- Job: closes the front, underside and tail of a small tracked vehicle's watertight hull. 12 a year.
- Datum: y along the vehicle with the nose negative, z up from the ground, x from the middle.
- Two side plates are welded on, their inner faces at x ±304.
- Belly underside at z 164. Equipment rails need it flat from y -565 to 550.
- Two bulkheads are welded across the inside of the belly, at y -300 and 160.
- A front wall stands on it at y -734 to -730, foot at z 367.
- A lid frame meets the inside of the tail at y 746, top at z 448.5.
- Two drives lie across the tail at y 615, z 264, 72 mm in radius.
- A drain boss with a 30 mm spigot enters at y 580; a 22 mm threaded control neck passes the tail at z 365. Both are at x 0.
- Room: y -760 to 755.
- It slides over banks and gravel, and wades in 200 mm of water.

The water line settles the main choice: one sheet from nose to tail, so no seam runs across the belly. The bulkheads' welds lie on its inside and leave the sheet whole. It is 4 mm 5052-H32, laser-cut and folded, because this alloy takes both the folds and the welds. The width is 608 mm, to fit between the side plates.

Five folds with 6 mm inside radius, one and a half times the thickness, make the shape. A 36 mm ledge at z 367 carries the front wall. Below it the nose drops to z 333 and then slopes back 178 mm to the belly, so that it rides up a bank instead of digging in. At the tail an 80 x 80 mm slope does the same in reverse, and still clears the drives. The tail then rises to z 448.5, level with the lid frame.

The folds are made from both ends inward. There are only two holes: 30.3 mm for the drain boss and 22.3 mm for the control neck.

CAD program (OpenSCAD, mm):

```openscad
// Hull floor.

$fn = 96;

HULL_HALF = 310;
BELLY_Z = 164;
DECK_Z = 455;
NOSE_Y = -754;
LEDGE_Z = 367;
KNEE_Z = 333;
CHIN_Y = -576;
TAIL_Y = 750;
SKIN_T = 4;
SKIN_R = 6;
SIDE_T = 6;
TAIL_CUT = 80;
LEDGE_W = 36;
GASKET_SEATED = 2.5;
INNER_HALF = HULL_HALF - SIDE_T;
UNDER_DECK_Z = DECK_Z - SKIN_T;
RIM_Z = UNDER_DECK_Z - GASKET_SEATED;
RIM_REAR_Y = TAIL_Y - SKIN_T;
DRAIN_Y = 580;
DRAIN_SPIGOT_D = 30;
BRAKE_RELEASE = [0, 365];  // x and z on the tail plate
BRAKE_RELEASE_D = 22;
NECK_PLAY = 0.3;
eps = 0.1;

HULL_LINE = [
    [NOSE_Y, LEDGE_Z],
    [NOSE_Y, KNEE_Z],
    [CHIN_Y, BELLY_Z],
    [TAIL_Y - TAIL_CUT, BELLY_Z],
    [TAIL_Y, BELLY_Z + TAIL_CUT]
];

function way(a, b) = (b - a) / norm(b - a);
function left(v) = [-v.y, v.x];

// Arc of radius r in a left-hand bend at spot; its centre lies reach inside both legs.
function bend(spot, before, after, reach, r) =
    let (
        centre = spot + (left(before) + left(after)) * reach / (1 + before * after),
        start = atan2(-before.x, before.y),
        turn = acos(before * after),
        steps = ceil($fn / 4)
    )
    [for (i = [0:steps]) centre + r * [cos(start + turn * i / steps), sin(start + turn * i / steps)]];

// Section of a bent sheet; the metal lies to the left of the line, and every bend turns left.
module bent_strip(line, thickness, radius) {
    last = len(line) - 1;
    ways = [for (k = [0:last - 1]) way(line[k], line[k + 1])];
    outer_r = radius + thickness;
    near = [
        line[0],
        for (k = [1:last - 1]) each bend(line[k], ways[k - 1], ways[k], outer_r, outer_r),
        line[last]
    ];
    far = [
        line[0] + left(ways[0]) * thickness,
        for (k = [1:last - 1]) each bend(line[k], ways[k - 1], ways[k], outer_r, radius),
        line[last] + left(ways[last - 1]) * thickness
    ];
    polygon(concat(near, [for (k = [len(far) - 1:-1:0]) far[k]]));
}

difference() {
    rotate([90, 0, 90])
        linear_extrude(height = 2 * INNER_HALF, center = true)
            bent_strip(concat([[NOSE_Y + LEDGE_W, LEDGE_Z]], HULL_LINE, [[TAIL_Y, RIM_Z]]), SKIN_T, SKIN_R);

    // Drain
    translate([0, DRAIN_Y, BELLY_Z - eps])
        cylinder(d = DRAIN_SPIGOT_D + 0.3, h = SKIN_T + 2 * eps);

    // Brake release
    translate([BRAKE_RELEASE.x, RIM_REAR_Y - eps, BRAKE_RELEASE.y])
        rotate([-90, 0, 0])
            cylinder(d = BRAKE_RELEASE_D + NECK_PLAY, h = SKIN_T + 2 * eps);
}
```
